The ring is both weapon and armour of a 567 g combat robot, spinning at 3,000 rpm round a 150 mm disc body; two are needed a year, each of 190 g at most. Taking the body's centre and underside as datum, three 22 × 7 mm rollers carry it from inside, centred at radius 69 and z = 17.5, at 90°, 180° and 270°. A 42-tooth pinion, module 1 and 20°, drives it from x = 56 at a ratio near 3.7, with its full teeth between z = 14 and 35. No roller backs the ring on that side: bump pads on the body's rim, at radius 75.75, catch its tooth tips there under a blow, at 0° from z = 0 to 5 and at ±37.5° from z = 22 to 30. The ring may sweep 300 mm and stand between z = −1 and 36. It must throw opponents upward and take a 300 N blow on its outer flank. It must be plastic, and the club's own filament printers stop at 220 mm.

A solid hoop of this size would weigh about 440 g, so the ring has to be hollow. Sintered PA12 makes the closed ribbed shape in one piece, without tooling and at a width the club's printers cannot reach.

The inside has 154 teeth, split by a 7.3 mm high groove with 0.15 mm radial play on the rollers. Groove and tooth tips are milled about one axis, so the ring runs true.

Three spiral blades reach 130 mm radius and balance each other. Their striking faces slope at 45° to lift what they hit, with 4 mm of solid nylon behind and 5 mm root fillets.

The flank is 2.7 mm thick and the track wall 2.2 mm. Forty-eight radial ribs of 0.8 mm join them, so a blow goes straight to the track. A 7 mm hole under each cell lets the powder out. The top and bottom skins are only 1 mm and can be holed; the mass limit allows no more.

The part in FreeCAD (millimetres):

```python
"""Ring."""

import math
import FreeCAD as App
import Part
from FreeCAD import Vector

HEIGHT = 35  # ring and body alike
MID = HEIGHT / 2  # the rollers' centres
MODULE = 1
PRESSURE_ANGLE = 20
BACKLASH = 0.3
DEDENDUM = 1.45 * MODULE  # deep, so that the ring meets the bump pads before the teeth bottom
RING_TEETH = 154
RING_R = 100
TIP_R = 130
BLADES = 3
TIP_ANGLE = 6.3  # the first lower tip, from x
FLANK = [(-82, RING_R), (-66, 102), (-51, 106.5), (-36, 113.5), (-16, 123.8), (0, TIP_R), (6, 131.2)]  # spiral: degrees from the tip, radius
RAMP = 45  # striking face, from the floor
ROOT_R = 5
GROOVE_PLAY = 0.3  # across and in height
RING_WALL = 2.7
RING_SKIN = 1
GEAR_RIM = 1.2
TRACK_WALL = 2.2
BLADE_CORE = 4  # solid behind each striking face
RIBS, RIB_T, RIB_ANGLE = 48, 0.8, -3  # radial: they lead a blow from the flank to the track; degrees from a tip
RIB_WINDOW_D = 11
POWDER_D, POWDER_R = 7, 90  # one hole under each cell
BEARING_D = 22
BEARING_W = 7
ROLLER_R = 69
RING_TIP_R = MODULE * (RING_TEETH / 2 - 1)


def polar(r, angle):
    return Vector(r * math.cos(math.radians(angle)), r * math.sin(math.radians(angle)), 0)


def turned(shape, angle):
    return shape.rotated(Vector(0, 0, 0), Vector(0, 0, 1), angle)


def around(shape, count, start=0):
    return [turned(shape, start + k * 360 / count) for k in range(count)]


GROOVE_R = ROLLER_R + (BEARING_D + GROOVE_PLAY) / 2
GROOVE_H = BEARING_W + GROOVE_PLAY


def gear_outline(teeth, addendum, dedendum, thinning):
    """Involute spur teeth with a gap on +x; each flank is one arc through three points of the involute."""
    pitch = MODULE * teeth / 2
    base = pitch * math.cos(math.radians(PRESSURE_ANGLE))

    def involute(r):
        angle = math.acos(min(base / r, 1))
        return math.tan(angle) - angle

    radii = (pitch - dedendum, pitch, pitch + addendum)
    halves = [math.degrees((math.pi * MODULE / 2 - thinning) / (2 * pitch) + involute(pitch) - involute(r)) for r in radii]
    step, edges = 360 / teeth, []
    for k in range(teeth):
        middle = (k + 0.5) * step
        rise = [polar(r, middle - h) for r, h in zip(radii, halves)]
        fall = [polar(r, middle + h) for r, h in zip(radii, halves)][::-1]
        edges += [Part.Arc(*rise).toShape(), Part.LineSegment(rise[-1], fall[0]).toShape(),
                  Part.Arc(*fall).toShape(), Part.LineSegment(fall[-1], polar(radii[0], middle + step - halves[0])).toShape()]
    return Part.Face(Part.Wire(edges))


def blade_outline(inset):
    """One blade from above, its tip on +x: the spiral flank, moved in by inset."""
    points = [polar(r - inset, a) for a, r in FLANK]
    flank = Part.BSplineCurve()
    flank.interpolate(points)
    sides = Part.makePolygon([points[-1], Vector(0, 0, 0), points[0]])
    return Part.Face(Part.Wire([flank.toShape()] + sides.Edges))


def ramp_block(behind=0):
    """All that lies behind the striking face of the blade on +x, or behind a plane so far behind it."""
    size = 4 * TIP_R
    block = Part.makeBox(size, size, size, Vector(-size / 2, -size / 2, -size - behind))
    return block.rotated(Vector(0, 0, 0), Vector(1, 0, 0), -RAMP)


rim_r = MODULE * RING_TEETH / 2 + DEDENDUM + GEAR_RIM
blade = blade_outline(0).extrude(Vector(0, 0, HEIGHT)).common(ramp_block())
blade_hollow = blade_outline(RING_WALL).translated(Vector(0, 0, RING_SKIN)).extrude(Vector(0, 0, HEIGHT - 2 * RING_SKIN))
blade_hollow = blade_hollow.common(ramp_block(BLADE_CORE))

# the hollow
cells = Part.makeCylinder(RING_R - RING_WALL - 0.1, HEIGHT - 2 * RING_SKIN, Vector(0, 0, RING_SKIN))
cells = turned(cells, FLANK[2][0])  # seam inside a blade
cells = cells.multiFuse(around(blade_hollow, BLADES)).removeSplitter()

# gear rim and track, from mid-height
hoop_r, hoop_h = GROOVE_R + TRACK_WALL, GROOVE_H / 2 + GEAR_RIM
half = [(0, MID), (rim_r, MID), (rim_r, hoop_h + hoop_r - rim_r), (hoop_r, hoop_h - 1)]
points = [Vector(r, 0, MID - h) for r, h in half] + [Vector(r, 0, MID + h) for r, h in half[::-1]]
hoop = Part.Face(Part.makePolygon(points + points[:1])).revolve(Vector(0, 0, 0), Vector(0, 0, 1), 360)
cells = cells.cut(turned(hoop, RIB_ANGLE))  # seam inside a rib

rib = Part.makeBox(TIP_R - RING_TIP_R, RIB_T, HEIGHT, Vector(RING_TIP_R, -RIB_T / 2, 0))
rib = rib.cut(Part.makeCylinder(RIB_WINDOW_D / 2, 2 * RIB_T, Vector(POWDER_R, -RIB_T, MID), Vector(0, 1, 0)))
cells = cells.cut(around(rib, RIBS, RIB_ANGLE))

powder_hole = Part.makeCylinder(POWDER_D / 2, 2 * RING_SKIN, Vector(POWDER_R, 0, 0))
cells = cells.multiFuse(around(powder_hole, RIBS, RIB_ANGLE + 180 / RIBS))

ring = turned(Part.makeCylinder(RING_R, HEIGHT), TIP_ANGLE + FLANK[0][0])
ring = ring.multiFuse(around(blade, BLADES, TIP_ANGLE)).removeSplitter()
roots = [e for e in ring.Edges if isinstance(e.Curve, Part.Ellipse)]  # where the striking faces meet the cylinder
ring = ring.makeFillet(ROOT_R, roots)
ring = ring.cut(turned(cells, TIP_ANGLE))
ring = ring.cut(gear_outline(RING_TEETH, DEDENDUM, MODULE, -BACKLASH / 2).extrude(Vector(0, 0, HEIGHT)))
ring = ring.cut(Part.makeCylinder(GROOVE_R, GROOVE_H, Vector(0, 0, MID - GROOVE_H / 2)))  # track of the three rollers

result = ring
Part.show(result)
```
